A camera head turns about this fixed axle, which also holds the worm wheel and slip clutch that drive it. Distances run inward from the side plate's inner face.

- Plate: 5 mm thick, 20 mm hole, four M4 screws on a 33 mm circle.
- Head: flanged bush, bore 20, from 8 to 16; then a 20 mm bore to 24, to be sealed against 3.1 MPa with 1.5 mm O-rings.
- Clutch stack: flange 30 to 37, washer, wheel (bore 16) 38 to 48, washer, plate 49 to 52, springs to 56, 1 mm tab washer, KM0 nut (M10 x 0.75, 4 thick). Flange and plate have 12 x 16.1 mm holes and must not turn.
- Angle sensor at 62.5, reading a 4 x 2 mm magnet on the axle's end.

The springs press with 6600 N; the clutch slips at up to 24.5 N m. Sea water outside, grease inside. 150 a year.

One axle has to seal, bear, key and clamp, all on one axis. It is turned from 316 bar, with journal, wheel seat and thread in one chucking. Bare stainless stands the sea water, and has no coating for the clutch to wear through.

A pilot centres it in the plate, under a 42 mm flange with four M4 threads. The journal runs in the bush; behind it the shaft drops to 19.8 mm, clear of the housing, with two O-ring grooves in series.

At 30 mm a shoulder takes the clutch's force. The 15.96 mm seat beyond carries the wheel, and two flats 11.86 mm apart key flange and plate. Taken as a round bar of that width, it sees 16 × 24,500/(π × 11.86³) = 75 MPa in shear.

The 8.8 mm neck before the thread carries 6600/60.8 = 109 MPa. A groove along the thread holds the tab washer's tongue. The end, at 61.5 mm, has a pocket for the magnet, 1 mm from the sensor.

The part in build123d (millimetres):

```python
"""Drive trunnion. Fixed to the starboard plate; the worm wheel rides on its seat, and the two flats key the clutch's flange and plate"""

import math
from build123d import *

SIDES = (1, -1)  # port, starboard
DOWN = (0, 0, -1)
GROOVE_W = 2.15
GROOVE_DEPTH = 1.2
PLATE_IN, PLATE_T = 68, 5
BOX_X = 58
JOURNAL_D = 20
BUSH_L = 6
TRUNNION_BOLT_R = 16.5
TRUNNION_SEALS = (17.2, 20.6)
TRUNNION_PILOT = 20
WORM_X = -25
WHEEL_W = 10
WHEEL_BORE = 16
CLUTCH_FLATS = 12


def sin(degrees):
    return math.sin(math.radians(degrees))


def cos(degrees):
    return math.cos(math.radians(degrees))


def circle(r, count, start=0):
    return [(r * cos(start + 360 * i / count), r * sin(start + 360 * i / count)) for i in range(count)]


def at(point, out):
    return Location(Plane(point, z_dir=out))


def outline(points, plane=Plane.XY):
    """A sketch through points; a third number makes the way to that point an arc of that radius, clockwise if positive."""
    with BuildSketch(plane) as sketch:
        with BuildLine():
            for a, b in zip(points, points[1:] + points[:1]):
                if len(b) == 3:
                    RadiusArc(a[:2], b[:2], b[2])
                elif math.dist(a[:2], b) > 1e-6:
                    Line(a[:2], b)
        make_face()
    return sketch.sketch


def turn(points, mode=Mode.ADD):
    """Revolves (radius, z) points about z."""
    revolve(outline(points, Plane.XZ), Axis.Z, mode=mode)


def slab(width, length, radius, centre, z0, z1, mode=Mode.ADD, plane=Plane.XY):
    """A rounded rectangle from z0 to z1 above the plane."""
    with BuildSketch(plane.offset(z0)) as sketch:
        with Locations(centre):
            RectangleRounded(width, length, radius) if radius else Rectangle(width, length)
    extrude(sketch.sketch, z1 - z0, dir=plane.z_dir, mode=mode)


def block(xs, ys, zs, mode=Mode.ADD):
    slab(xs[1] - xs[0], ys[1] - ys[0], 0, (sum(xs) / 2, sum(ys) / 2), *zs, mode=mode)


def rounds(points, out, profile, mode=Mode.SUBTRACT):
    """A (radius, depth) profile revolved at each point, going in against the direction out."""
    with BuildPart() as tool:
        turn([(0, -profile[0][1]), *((r, -depth) for r, depth in profile), (0, -profile[-1][1])])
    add([at(p, out) * tool.part for p in points], mode=mode)


def holes(points, out, d, depth, mode=Mode.SUBTRACT):
    rounds(points, out, [(d / 2, 0), (d / 2, depth)], mode)


def grooves(r, bore, starts):
    """Points of O-ring grooves, with z rising, on a shaft of radius r that seals in that bore."""
    root = bore / 2 - GROOVE_DEPTH
    return [p for z in starts for p in ((r, z), (root, z), (root, z + GROOVE_W), (r, z + GROOVE_W))]


TRUNNION_FLANGE = PLATE_IN - BOX_X - 2.1
WHEEL_AT = PLATE_IN + WORM_X - WHEEL_W / 2
CLUTCH, SPRINGS, SPRING_CONE = {"flange": 7, "washer": 1, "plate": 3, "spring": 1.25, "tab washer": 1, "nut": 4}, 3, 0.25  # thicknesses
CLUTCH_START = WHEEL_AT - CLUTCH["washer"] - CLUTCH["flange"]
SPRING_AT = WHEEL_AT + WHEEL_W + CLUTCH["washer"] + CLUTCH["plate"]
TAB_WASHER_AT = SPRING_AT + SPRINGS * CLUTCH["spring"] + SPRING_CONE
CLUTCH_NUT_AT = TAB_WASHER_AT + CLUTCH["tab washer"]
CLUTCH_END = CLUTCH_NUT_AT + CLUTCH["nut"] + 0.5
CLUTCH_THREAD = SPRING_AT + 1.1
TAB_GROOVE = (3.2, 6, 1.3, (0, 6.5))
TAB_GROOVE_Z = TAB_WASHER_AT - 1
SENSOR_MAGNET = (4, 2)


def trunnion_root():
    """Pilot, flange, journal and the seals' lands, which stand clear of the housing; z runs inward from the side plate."""
    journal, r, end, pilot = JOURNAL_D / 2 - 0.02, JOURNAL_D / 2 - 0.1, PLATE_IN - BOX_X + BUSH_L - 0.1, TRUNNION_PILOT / 2 - 0.06
    return [(pilot - 0.5, -PLATE_T), (pilot, 0.5 - PLATE_T), (pilot, 0), (20.5, 0), (21, 0.5), (21, TRUNNION_FLANGE - 0.5), (20.5, TRUNNION_FLANGE),
            (journal, TRUNNION_FLANGE), (journal, end - 0.5), (r, end), *grooves(r, JOURNAL_D, TRUNNION_SEALS)], r


(root, r), seat, step = trunnion_root(), WHEEL_BORE / 2 - 0.02, SPRING_AT - 0.4
pocket, floor = SENSOR_MAGNET[0] / 2 + 0.05, CLUTCH_END - SENSOR_MAGNET[1]
with BuildPart() as trunnion:
    turn([(0, -PLATE_T), *root, (r, CLUTCH_START - 0.8), (r - 0.4, CLUTCH_START), (seat, CLUTCH_START), (seat, step - 0.4), (seat - 0.4, step),
          (4.4, step), (4.4, CLUTCH_THREAD), (5, CLUTCH_THREAD), (5, CLUTCH_END - 0.5), (4.5, CLUTCH_END), (pocket, CLUTCH_END), (pocket, floor),
          (0, floor)])
    slab(*TAB_GROOVE, TAB_GROOVE_Z, CLUTCH_END, Mode.SUBTRACT)
    for k in SIDES:
        block(sorted((k * (CLUTCH_FLATS / 2 - 0.07), k * r)), (-r, r), (CLUTCH_START, step), Mode.SUBTRACT)
    holes([(x, y, 0) for x, y in circle(TRUNNION_BOLT_R, 4, 45)], DOWN, 4, TRUNNION_FLANGE)

result = trunnion.part
```
